This is the bearing on which a mower knife swings beneath its rotating bar.

- Knife: 4 mm thick, with a 22.3 mm hole; it must stay free when the bolt is tight.
- Bar: flat underside directly above the knife, with a 12.5 mm hole.
- Bolt: M12 countersunk, 90 degrees, head 26.9 mm in diameter, fitted from below.
- Nothing may hang more than 8 mm below the knife, or it would stand out under the deck's edge.
- The knife pulls outward with 2.2 kN at full speed, and stones strike it.
- Sand and sap, no lubrication.
- 1,200 a year; it is a wearing part.

The bolt has to clamp something solid while the knife stays loose. So the barrel is 4.5 mm long against the knife's 4, and the bolt pulls it hard against the bar. Its 22 mm diameter leaves 0.3 mm in the knife's hole.

A flange 35 mm across and 5 thick carries the knife from below. The bolt's head is sunk flush in it, so only those 5 mm hang under the knife, inside the 8 allowed. The countersink is 7.2 mm deep and runs on into the barrel, where at least 2.5 mm of wall remains around it. A plain 12.5 mm bore finishes the height.

At full speed the pressure is 2,200 / (22 × 4) = 25 MPa. Sand is the real enemy, so the bush is C45, turned from bar and hardened to 42 HRC. That resists wear but isn't so hard as to crack when a stone hits the knife.

The part in CadQuery (millimetres):

```python
"""Knife bush."""

import cadquery as cq

M12_HOLE = 12.5
KNIFE_T = 4
KNIFE_BUSH_D, KNIFE_BUSH_FLANGE_D, KNIFE_BUSH_FLANGE_T, KNIFE_BUSH_L = 22, 35, 5, KNIFE_T + 0.5
KNIFE_HEAD_D = 26.9  # ISO 10642, M12: the head lies flush in the bush, 3 above the deck's edge


def make_knife_bush():
    return (
        cq.Workplane("XY")
        .circle(KNIFE_BUSH_FLANGE_D / 2)
        .extrude(-KNIFE_BUSH_FLANGE_T)
        .faces(">Z")
        .workplane()
        .circle(KNIFE_BUSH_D / 2)
        .extrude(KNIFE_BUSH_L)
        .faces("<Z")
        .workplane()
        .cskHole(M12_HOLE, KNIFE_HEAD_D, 90)
    )


result = make_knife_bush()
```
